Heart of a chromatograph's split inlet: it holds a glass liner, 5 x 95, in a heated block at 300 °C. Gas up to 600 kPa. 1,000 a year.

Heights from the block's top face:
- Block bore 12.1, down to -71; the body goes in from above.
- Column adapter, M12 x 1 internal, from -79.5 to -71.5. It presses a seal, 10.8 across, against the body's end at -80.5. The liner stands on this seal, whose cross slots, 6.2 long, let the split gas out under it.
- Bracket at 6 to 7.5, hole 22.4 with flats 19.2 apart; it must hold the body against 5 N m from the adapter's spanner.
- Rubber O-ring 4.8 x 1.9 round the liner, pressed by a cup, 13 across, whose lower face stops at 12.5. Keep it cooler than the block.
- The cup drops in without turning; two 1.6 tubes leave its side at 15.7 and 18.4.
- Hand nut M18 x 1, from 19.7 up.
- Split gas leaves below the O-ring by a 1.6 tube.

Hot gas, fine threads and a long concentric bore call for turned stainless steel: 304, drilled from both ends and passivated.

The bore is 6.2 mm, so split gas rises in a 0.6 mm gap round the liner to the cross hole at 9.2. At the bottom a sealing land only 0.9 mm wide bites the seal at modest torque.

A collar seats on the block. Above it a neck, 8.5 mm across and 4 mm long, has 26.6 mm² of metal against 82.9 in the stem, so each millimetre of neck resists heat about three times as well. The neck also carries the spanner's torque: 5,000/86 = 58 MPa in shear, which 304 bears.

The 22 mm head has flats 19 apart for the bracket. The O-ring's gland is 1.5 deep, a squeeze of 21 %. A 3 mm slot, open at the top, lets the cup drop in with its tubes.

The model, in CadQuery:

```python
"""Inlet body. Heights here count from 18.5 below the block's top face, which so lies at z = 18.5."""

import cadquery as cq

SHELL_T = 1.5
STEM_END = -62
BRACKET_TOPS = (26, 0)
ZONE_SPACER = 6
BLOCK_TOPS = [top - SHELL_T - ZONE_SPACER for top in BRACKET_TOPS]
ZONE_KEYS = ((22, 19), (20, 17))  # each body's head and its flats, by which the bracket holds it against a spanner
SIDES = (-1, 1)

ZONE_STEM = [(3.1, STEM_END), (4, STEM_END), (4, STEM_END + 0.5), (5.25, STEM_END + 0.5), (5.25, STEM_END + 2.8), (6, STEM_END + 3.55)]  # a narrow sealing land, then M12 x 1 into the column adapter
HEAD_Z, GLAND_Z, GLAND_DEEP, INLET_TOP, TUBE_SLOT = 23.5, 31, 1.5, 43, (3, 33)
INLET_BODY = ZONE_STEM + [(6, BLOCK_TOPS[0]), (7, BLOCK_TOPS[0]), (7, HEAD_Z - 4), (4.25, HEAD_Z - 4), (4.25, HEAD_Z), (10.5, HEAD_Z), (11, HEAD_Z + 0.5), (11, 33), (8.25, 33), (8.25, 35), (9, 35),
                          (9, INLET_TOP - 0.75), (8.25, INLET_TOP), (7, INLET_TOP), (6.55, INLET_TOP - 0.45), (6.55, GLAND_Z), (4.8, GLAND_Z), (4.8, GLAND_Z - GLAND_DEEP), (3.1, GLAND_Z - GLAND_DEEP)]
FLATS = (ZONE_KEYS[0][1], HEAD_Z - 0.5, 33)  # across, from, to
split_port = (0, 11, 27.7)

body = cq.Workplane("XZ").polyline(INLET_BODY).close().revolve(360, (0, 0), (0, 1))

# Flats for a spanner or a set screw, square to x.
across, z0, z1 = FLATS
flats = (
    cq.Workplane("XY", origin=(0, 0, z0))
    .pushPoints([(s * across * 0.75, 0) for s in SIDES])
    .rect(across / 2, 2 * across)
    .extrude(z1 - z0)
)
body = body.cut(flats)

# The split port, drilled from the side into the bore
port = cq.Workplane("XZ", origin=split_port).workplane(offset=-1).circle(1.6 / 2).extrude(10)
body = body.cut(port)

width, floor = TUBE_SLOT
slot = cq.Workplane("XY", origin=(0, 6, floor)).rect(width, 12).extrude(INLET_TOP + 1 - floor)

result = body.cut(slot)
```
